- A robot's track drive bolts to the 2 mm steel side wall of its hull. This part reinforces the wall on the inside.
- Datum: the drive shaft's axis, square to the wall.
- Outside sits a bearing housing, whose 54 mm spigot passes through the wall. Inside sits a gearmotor with a pilot ring, 62 mm across and 4 mm high, on its face. The ring centres on the spigot.
- Four M8 screws on an 80 mm circle, at 45 degrees, clamp housing and motor together.
- Steel cross walls stand 123 mm ahead of the axis and 125 mm behind. The floor lies 95 mm below, with a 2 mm inside radius at the wall; the wall's rim is 70 mm above.
- Bending from the housing: 280 N m from the ground and 240 N m from the chain, at right angles.
- 400 a year.

Both moments together load the worst screw with (280 + 240) / (4 x 0.0283 m) = 4.6 kN. A 2 mm wall would flex under that and tilt the shaft.

A flat 5 mm S235 plate, laser cut, backs it. Even if wall and plate only lie together, they are (5³ + 2³) / 2³ = 17 times as stiff as the wall alone. The thickness also has to exceed 4 mm, because the motor's pilot ring sits inside the plate, in a 62.6 mm hole.

The plate is 248 long, so it reaches both cross walls and is welded to them; the moment then goes into the whole box. Its lower edge stands 2 mm above the floor to clear the fold's radius. Its upper edge stops 4 mm below the rim, which leaves a ledge for the weld. Four 9 mm holes pass the screws.

The part in FreeCAD (millimetres):

```python
"""Doubler. Spreads the bearing housing's bending moment to the two cross walls and the floor.

X runs to the rear and Y up; the drive shaft's axis stands at JACKSHAFT, not at the origin.
"""

import math

import FreeCAD as App
import Part
from FreeCAD import Vector


def sin(a): return math.sin(math.radians(a))


def cos(a): return math.cos(math.radians(a))


def polar(at, r, a): return (at[0] + r * cos(a), at[1] + r * sin(a))


CLEAR = {3: 3.4, 4: 4.5, 5: 5.5, 6: 6.6, 8: 9, 10: 11, 12: 13, 16: 17}
TUB_T = 2
TUB_BOTTOM = 125
TUB_RIM = 292
TUB_REAR = 320
TUB_FLOOR = TUB_BOTTOM + TUB_T
PARTITION_Y = 72
DOUBLER_T = 5
JACKSHAFT = (195, 222)  # the drive shaft's axis
MOTOR_PCD = 80
MOTOR_PILOT = (62, 4)


def holes(points, d):
    return [Part.makeCylinder(d / 2, DOUBLER_T + 2, Vector(x, y, -1)) for x, y in points]


def rect(x0, y0, x1, y1):
    return Part.makeBox(x1 - x0, y1 - y0, DOUBLER_T, Vector(x0, y0, 0))


def motor_screws(): return [polar(JACKSHAFT, MOTOR_PCD / 2, 45 + 90 * k) for k in range(4)]


part = rect(PARTITION_Y, TUB_FLOOR + TUB_T, TUB_REAR, TUB_RIM - 4)
part = part.cut(holes([JACKSHAFT], MOTOR_PILOT[0] + 0.6))
part = part.cut(holes(motor_screws(), CLEAR[8]))

result = part
Part.show(result)
```
